A 3/8 inch bolt with a 22.3 mm flange head clamps a mower blade against its carrier with about 28 kN, and this piece spreads that force. The blade is 4 mm thick and sits with its 38 mm bore on a pilot that ends 0.3 mm inside the blade, so only steel outside that bore can be pressed. Two M5 hexagon heads, 8 mm across flats, stand on the same face, 31 mm from the axis; their soft bolts tie the blade to its carrier and shear at about 220 N m. When the blade strikes a stone and they have sheared, it should slip at no more than 150 N m of friction, without the clamp going slack. It works in wet grass and grit. 200 are needed a year.

The bolt's head presses near the middle and the blade takes the force outside 38 mm, so the washer bends like a shallow dish. With 13.4 mm between the two circles, the moment is 28 kN x 13.4 mm / 2π = 60 N m. Across a section 20 mm wide and 8 mm thick, fully loaded, that is about 190 MPa, which C45 carries. At 5 mm it would be about 490 MPa, and the washer would dish and lose its clamp.

The outside is 50 mm, which stays 1.4 mm clear of the corners of the M5 heads. The contact ring from 38 to 50 mm has a mean radius of 22 mm. With friction of 0.12 on both sides of the blade, it slips at 148 N m, or at about 100 N m if the washer turns under the bolt's head first. The washer is turned from bar and faced on both sides, so it presses evenly. The bore is 10 mm, which leaves 0.24 mm round the bolt. The fillet under the bolt's head is larger, about 0.4 to 0.6 mm, so on a sharp-edged bore the head would ride on its fillet, and the clamp could settle. A 1 mm chamfer clears the fillet even where the bolt touches the bore. Both ends have it, so that the washer fits either way up.

The part in CadQuery (millimetres):

```python
"""Blade washer."""

import cadquery as cq

BLADE_WASHER = (10, 50, 8)
BORE_CHAMFER = 1  # clears the fillet under the bolt's head


def chamfered_ring(bore, d, height, bevel):
    """A ring whose bore is chamfered at both ends."""
    r = bore / 2
    return (
        cq.Workplane("XZ")
        .polyline([(r + bevel, 0), (d / 2, 0), (d / 2, height), (r + bevel, height), (r, height - bevel), (r, bevel)])
        .close()
        .revolve(360, (0, 0), (0, 1))
    )


result = chamfered_ring(*BLADE_WASHER, BORE_CHAMFER)
```
